Wiping fluid must not get into the hollow of our airlock doors, yet the inner skin has an opening for the steel plate that the door magnet holds. Please close that opening from behind. Depths count from the door's outer face.

The inner skin is stainless 304, 1.2 thick, with its hidden side at 28.8. The opening is 78 x 30. The plate, 74 x 26, has its back at 24 and floats. A foam ring round it, 3 deep from the skin's surface at 30, seals against the opening and whatever continues it. A sponge washer, 24 across with a 4 mm hole, is glued behind the plate. It needs 7 mm of height and pushes with 24 N. An M4 screw runs through the middle into a nut in a steel crossbar, whose flat back lies at 15.8; the screw and crossbar take the magnet's pull. A seal channel begins 20.6 above the plate's middle. Fluids are 70% alcohol and dilute peroxide. Make it for 600 a year.

The part is a shallow pan, welded to the back of the inner skin. It reaches from the skin at 28.8 to the crossbar at 15.8, so it is 13 deep. The bar supports its floor against the washer's 24 N. With a floor of 1.2, the washer gets exactly its 7 mm: 24 - 15.8 - 1.2.

Inside it measures 78 x 30, the same as the opening. The foam ring is deeper than the skin, and its last 1.8 mm bears on the pan's walls, so the two must be in line.

A hole of 6.6 in the floor passes the M4 screw with 1.3 to spare all round. Pan and crossbar are welded in separately, and this takes up their error. The glued washer covers the hole and fits close round the screw, so little fluid can leave that way.

Stainless 304 of 1.2 matches the skin and welds to it evenly. The blank is cut by laser and its four sides are folded up. Small reliefs at the corners keep the bends apart, and the weld fills them.

The part in build123d (millimetres):

```python
"""Armature cup. Seam-welded behind the inner skin, it shuts the hollow of the door off from the chamber.

z points to the door's outer face. z = 0 is the floor's side on the crossbar, at depth 15.8; the walls end at z = -13, at depth 28.8.
"""

from build123d import *

SKIN = 1.2
SEAM = 0.15  # fitting gap at a welded edge
RELIEF = 0.3  # a bend stops this short of the next one at a corner
REBATE = 35  # from the face back to the door's seat
CLEAR = {3: 3.4, 4: 4.5, 6: 6.6}  # clearance holes
DOOR_T = 30
LOCK_FACE_T = 3
ARMATURE_W = 74
ARMATURE_H = 26
ARMATURE_T = 8
ARMATURE_PLAY = 2
CUP_W, CUP_H = ARMATURE_W + 2 * ARMATURE_PLAY, ARMATURE_H + 2 * ARMATURE_PLAY
ARMATURE_PAD = 7
ARMATURE_DEPTH = REBATE - LOCK_FACE_T - ARMATURE_T
SEAT_H = ARMATURE_DEPTH - ARMATURE_PAD - 2 * SKIN
CUP_D = DOOR_T - SEAT_H - 2 * SKIN


def outline(*corners):
    """A face through corners (x, y) or (x, y, radius)."""
    face = Face(Wire.make_polygon([c[:2] for c in corners]))
    for x, y, *radius in corners:
        if radius:
            face = face.fillet_2d(radius[0], [face.vertices().sort_by_distance((x, y))[0]])
    return face if face.normal_at().Z > 0 else -face


def folded(t, *corners):
    """The section of a folded sheet. The metal lies left of the corners; a third number is an inside radius other than t."""
    points = [Vector(c[:2]) for c in corners]
    lefts = [Vector(0, 0, 1).cross(b - a).normalized() for a, b in zip(points, points[1:])]
    near, far = [], []
    for corner, point, before, after in zip(corners, points, lefts[:1] + lefts, lefts + lefts[-1:]):
        across = point + (before + after) * (t / (1 + before.dot(after)))
        inside, turn = (*corner, t)[2], before.cross(after).Z
        radii = ([], []) if abs(turn) < 1e-9 else ([inside + t], [inside]) if turn > 0 else ([inside], [inside + t])
        near.append((point.X, point.Y, *radii[0]))
        far.append((across.X, across.Y, *radii[1]))
    return outline(*near, *far[::-1])


def channel(t, width, legs):
    """A U section with its back on y = 0 and its legs down."""
    return folded(t, (width / 2, -legs), (width / 2, 0), (-width / 2, 0), (-width / 2, -legs))


def pan(width, height, depth):
    """A skin with its face on z = 0 and four flanges folded back, corner to corner for welding."""
    corner = 2 * SKIN + RELIEF  # a bend relief at each corner, which the weld fills
    with BuildPart() as part:
        for plane, across, along in ((Plane.XZ, width, height), (Plane.YZ, height, width)):
            extrude(plane * channel(SKIN, across, depth), along / 2 - corner, both=True)
            with BuildSketch(plane), Locations((0, -depth)), GridLocations(across - SKIN, 0, 2, 1):
                Rectangle(SKIN, depth - corner, align=(Align.CENTER, Align.MIN))
            extrude(amount=along / 2 - SKIN - SEAM, both=True)
    return part.part


with BuildPart() as part:
    add(pan(CUP_W + 2 * SKIN, CUP_H + 2 * SKIN, CUP_D))
    Hole(CLEAR[6] / 2)

result = part.part
```
